- Turns a concave grating on a motor shaft inside a monochromator. The grating's vertex must lie on the shaft's axis.
- Datum: shaft axis at the box's underside; x toward the slits, z up, grating at 0°.
- Shaft from above: 5 mm, ending at z = 50, with a 0.5 mm deep flat up to z = 63.
- Grating: 26 x 26 mm, centred at z = 33, its flat back 6 mm behind the vertex.
- Fixed 5 mm stop lugs at (-16.2, -20.7) and (13, -18.1), reaching down to z = 52, must end the swing at -5° and 45°.
- A spring pulls toward (55, -27) at z = 61 with up to 4 N. It hooks on a 3 mm pin at (-9, -27).
- A 3 x 2 mm magnet must face a Hall switch at x = -17, z = 56.
- The motor can give 1 N m against a stop.
- Room: back wall at x = -20.9, side walls at y = ±34.9, roof at z = 66.
- 2,000 a year.

Every seat here is measured from the shaft, so I mill the mount from one piece of 6061-T6: hub, grating seat and stop arm. Black anodising keeps stray light down.

- **Grating seat:** a 6 mm plate whose front face lies 6 mm behind the axis, which puts the vertex on it. The plate is 20 mm wide. Its rear corners sweep a 15.6 mm radius and so pass the Hall switch at 17 mm.
- **Hub:** 12 mm high, from z = 50 to 62, above the grating. An M3 set screw from the front bears on the shaft's flat.
- **Arm:** 6 mm thick and 8 mm high, reaching 30 mm to the side. It swings between the lugs and holds the spring's pin. At a stop, 1 N m at 22 mm is 45 N. At the arm's root, 12 mm further in, that gives 45 x 12 / 48 = 11 MPa, far below what 6061-T6 bears.
- **Magnet:** glued into a 3.1 mm pocket, 2 mm deep, in the back.

The model, in CadQuery:

```python
"""Grating mount. Holds the grating's vertex on the motor's axis."""

import cadquery as cq

SMALL_MAGNET = (3, 2)
MONO_BEAM = 33
ANCHORS = [(-9, -27), (55, -27)]
ANCHOR_D = 3
GRATING_MOTOR = (28, 60, 23, 2.5, 22, 5, 20, 13, 5)


def mid(span):
    return sum(span) / 2


GRATING = (26, 6)
MOUNT_HUB = (50, 62)
WING_Y = -30
WING_TOP = 58
WING_X = (-GRATING[1] - 6, -GRATING[1])

(low, high), foot = MOUNT_HUB, MONO_BEAM - GRATING[0] / 2
back = [(10, foot), (10, high), (-10, high), (-10, WING_TOP), (WING_Y, WING_TOP), (WING_Y, low), (-10, low), (-10, foot)]
wing_corners = cq.selectors.NearestToPointSelector((mid(WING_X), -10, WING_TOP)) + cq.selectors.NearestToPointSelector((mid(WING_X), -10, low))

mount = (
    cq.Workplane("YZ", origin=(WING_X[0], 0, 0))
    .polyline(back)
    .close()
    .extrude(WING_X[1] - WING_X[0])
    .edges(wing_corners)
    .fillet(3)
)
hub = cq.Workplane("XY", origin=(WING_X[1], -10, low)).box(6 - WING_X[1], 20, high - low, centered=False)
anchor_hole = cq.Workplane("XY", origin=(*ANCHORS[0], low)).circle(ANCHOR_D / 2).extrude(high - low)
magnet_hole = (
    cq.Workplane("YZ", origin=(WING_X[0], 0, mid(MOUNT_HUB)))
    .circle((SMALL_MAGNET[0] + 0.1) / 2)
    .extrude(SMALL_MAGNET[1])
)
shaft_hole = cq.Workplane("XY", origin=(0, 0, low)).circle(GRATING_MOTOR[5] / 2).extrude(high - low)
screw_hole = cq.Workplane("YZ", origin=(0, 0, mid(MOUNT_HUB))).circle(3 / 2).extrude(6)

result = mount.union(hub).cut(anchor_hole).cut(magnet_hole).cut(shaft_hole).cut(screw_hole)
```
